Turned by a handwheel, this part drives the screw of a manual vacuum valve in and out while staying in place itself. Distances run outward from the face that the screw's boss meets at the end of opening.

- Screw: stainless, Tr16 × 5 (P2.5), left hand, two starts. It reaches 18.5 mm in when shut and 57.4 mm when open. Its 22 mm boss stops on the face; the first 10 mm beyond the boss has no thread.
- Two 6005 bearings, 25 × 47 × 12 mm, from 4 to 28 mm. Their inner rings must be held both ways.
- Room round the inner end: 40 mm diameter.
- Handwheel: 25.05 mm bore, seated on the outer end at 59.6 mm. Its M6 set screw comes in at 40.6 mm and must carry 4 N·m.
- Thrust: up to 5 kN either way.
- Greased, in air, below 80 °C.
- 400 needed each year.

A stainless screw would gall in a stainless nut, so this one is phosphor bronze, turned from bar and threaded from the inner end.

Its 25 mm body carries the bearings directly. A 31 mm rim, 4 mm thick, holds them on one side, and a circlip in a 23.9 mm groove on the other.

Only the first 24 mm is threaded. Beyond that a 17 mm bore lets the 16 mm screw pass. Least thread engages at the open stop, where the screw's plain part leaves 14 mm, or 5.6 pitches. At 58 mm² each they carry 5 kN at about 15 MPa.

The thread's mouth is countersunk to 17 mm, which leads the screw in and leaves a flat ring for its boss. A flat 1 mm deep runs over the outer 24 mm. The set screw bears on it, so the wheel can't slip round, and a burr there won't jam the wheel's bore.

CAD program (CadQuery, mm):

```python
"""Drive nut."""

from math import acos, asin, atan2, cos, degrees, hypot, radians, sin, sqrt, tan
import cadquery as cq

EDGE = 0.5
SEAT_PROUD = 0.5
CASE_T = 37
WALL = 3
MOUTH_X = -259
PLATE_T = 15
ROOM_T = CASE_T - 2 * WALL
JOINT_X = MOUTH_X - PLATE_T
DRIVE_OFF = -54
HUB_AT = 149
HUB_H = 22
RIM_T = 10
DISH = 4
BEARING_T = 12
SHAFT_RING = (23.9, 1.2, 1.3)
HUB_WEB = 2
LEAD = 5
STARTS = 2
THREAD_TIP = 0.9
THREAD_ANGLE = 30
SCREW_AT = 72.5
BOSS_H = 12
NUT_D, NUT_RIM, NUT_RIM_T = 25, 31, 4
NUT_THREAD, NUT_CORE, NUT_ROOT, NUT_BORE = 24, 13.5, 16.5, 17
NUT_FLAT, NUT_FLAT_L = 1, 24
GATE_TRAVEL, OVER_CENTRE = 163, 3
ANCHOR_OFF = -82
ANCHOR_H = 13
UPPER_L, PUSH_HOLE = 146, (24.5, 22)  # shut, the stem link lies in line with the stem
LOWER_L = 98
WRIST_OFF = -10
STEM_LINK_L = 22
GATE_T = 7
GATE_GAP, LIFT = 0.05, 2.5  # the seat is the gate's metal stop
PIN_H = 7
TOGGLE_L = 10
TOGGLE_ANGLE = 70


def polar(length, angle):
    return cq.Vector(length * cos(radians(angle)), length * sin(radians(angle)))


def heading(v):
    return degrees(atan2(v.y, v.x))


GATE_Y = SEAT_PROUD + GATE_GAP - ROOM_T / 2
CENTRE = cq.Vector(0, GATE_Y + GATE_T + PIN_H)
HEEL = CENTRE + polar(TOGGLE_L, 180 - TOGGLE_ANGLE)
TOGGLE_FLAT = degrees(asin(sin(radians(TOGGLE_ANGLE)) - LIFT / TOGGLE_L))
OVERRUN = polar(TOGGLE_L, TOGGLE_FLAT).x + HEEL.x
ANCHOR = cq.Vector(JOINT_X + ANCHOR_H, ANCHOR_OFF)
LOCKED = cq.Vector(UPPER_L, 0) + polar(LOWER_L, OVER_CENTRE)
WRIST = cq.Vector(ANCHOR.x + sqrt(LOCKED.Length**2 - (WRIST_OFF - ANCHOR_OFF) ** 2), WRIST_OFF)


def linkage(wrist):
    """The place of the stem pin."""
    span = wrist - ANCHOR
    swing = degrees(acos((UPPER_L**2 + span.Length**2 - LOWER_L**2) / (2 * UPPER_L * span.Length)))
    angle = heading(span) + (-swing if wrist == WRIST else swing)
    push = ANCHOR + polar(hypot(*PUSH_HOLE), angle + heading(cq.Vector(*PUSH_HOLE)))
    return cq.Vector(push.x - sqrt(STEM_LINK_L**2 - (push.y - DRIVE_OFF) ** 2), DRIVE_OFF)


FORK = linkage(WRIST)
FORK_OPEN = linkage(WRIST - cq.Vector(GATE_TRAVEL + OVERRUN, 0))
STROKE = round(FORK.x - FORK_OPEN.x, 1)
NUT_AT = SCREW_AT + BOSS_H + STROKE  # the lead screw's boss meets the nut when the valve is open
HANDWHEEL_H = HUB_H + DISH + RIM_T
NUT_L = HUB_AT + HANDWHEEL_H - HUB_WEB - NUT_AT  # the handwheel seats on the nut's end


def thread_grooves(root, crest, start, end):
    """Single left-hand turns of the groove, a pitch apart from start to end."""
    out = (crest - root) * 0.56
    wide = THREAD_TIP / 2 + abs(out) * tan(radians(THREAD_ANGLE / 2))
    helix = cq.Wire.makeHelix(LEAD, LEAD, root / 2, lefthand=True)
    turn = (
        cq.Workplane("XZ")
        .polyline([
            (root / 2, THREAD_TIP / 2),
            (root / 2 + out, wide),
            (root / 2 + out, -wide),
            (root / 2, -THREAD_TIP / 2),
        ])
        .close()
        .sweep(cq.Workplane(obj=helix), isFrenet=True)
    )
    step = LEAD / STARTS
    return [turn.translate((0, 0, start + n * step)) for n in range(int((end - start) / step) + 1)]


grooves = thread_grooves(NUT_ROOT, NUT_CORE, -LEAD, NUT_THREAD)
groove = NUT_RIM_T + 2 * BEARING_T
flat = cq.Workplane("XY", origin=(0, NUT_D - NUT_FLAT, NUT_L - NUT_FLAT_L)).box(
    NUT_D, NUT_D, NUT_FLAT_L, centered=(True, True, False)
)
nut = (
    cq.Workplane("XY")
    .circle(NUT_RIM / 2).extrude(NUT_RIM_T)
    .faces(">Z").workplane()
    .circle(NUT_D / 2).extrude(groove - NUT_RIM_T)
    .faces(">Z").workplane()
    .circle(SHAFT_RING[0] / 2).extrude(SHAFT_RING[2])
    .faces(">Z").workplane()
    .circle(NUT_D / 2).extrude(NUT_L - groove - SHAFT_RING[2])
    .faces(">Z").edges().chamfer(EDGE)
    .faces("<Z").workplane()
    .cskHole(NUT_CORE, NUT_BORE, 90)
    .faces(">Z").workplane()
    .circle(NUT_BORE / 2).cutBlind(NUT_THREAD - NUT_L)
    .cut(flat)
)
for turn in grooves:
    nut = nut.cut(turn)

result = nut
```
